A filter and a suction strainer hang in the oil tank of a mobile machine. Each needs a firm, oil-tight seat on the tank's top.

Datum: the axis of the hole in the tank's top.
- The top is steel plate, 6.35 mm thick, with a 68 mm hole.
- The unit has a pipe of 66 mm diameter that drops through, and a round flange of 80 mm that needs a flat face.
- Two M8 × 20 bolts hold it, 52 mm ahead of and behind the axis, through feet 8 mm thick.
- Oil splashes against the tank's top from below and must not creep out along the bolts.
- The unit is taken out for every filter change, so its threads see regular use.
- 120 a year.

Two bolts need deep threads that never open into the tank. A ring welded on top of the plate gives both. The bolts reach 12 mm into it, which is 1.5 times their diameter. At 19 mm thick the ring leaves 7 mm below their ends, and the tank's plate closes the threaded holes underneath. Welds inside and outside keep oil from creeping between ring and plate.

The bore of 68 mm follows the tank's hole and clears the pipe by 1 mm all round. The inner weld runs along these two flush edges, and on square edges a bead that stands 1 mm proud would meet the pipe. So the lower edge of the ring's bore has a chamfer of 3 mm as a groove, and the weld in it is ground flush with the bore. An outside of 128 mm leaves 8 mm of metal beyond each thread, so the outer weld stays away from it. Between bore and thread there are 14 mm, and 11 mm at the groove.

The ring is laser cut from S235, which welds to the tank without trouble, then chamfered on a lathe, and drilled and tapped M8 in a jig. Powder coat covers it, with the seat and the threads masked.

The part in CadQuery (millimetres):

```python
"""Port flange. Welded to the tank's top inside and out, so that the tank's plate closes its two threads."""

import cadquery as cq

SLAB = 19.05
PORT_SCREW = 52
PORT_FLANGE = (128, 68)
WELD_GROOVE = 3  # the chamfer at the lower edge of the bore; the inner weld fills it and is ground flush

outside, bore = PORT_FLANGE

flange = (
    cq.Workplane("XY")
    .circle(outside / 2)
    .circle(bore / 2)
    .polarArray(PORT_SCREW, 90, 360, 2)
    .circle(8 / 2)
    .extrude(SLAB)
    .faces("<Z")
    .edges(cq.selectors.RadiusNthSelector(-2))  # the bore is the largest but the outside
    .chamfer(WELD_GROOVE)
)

result = flange
```
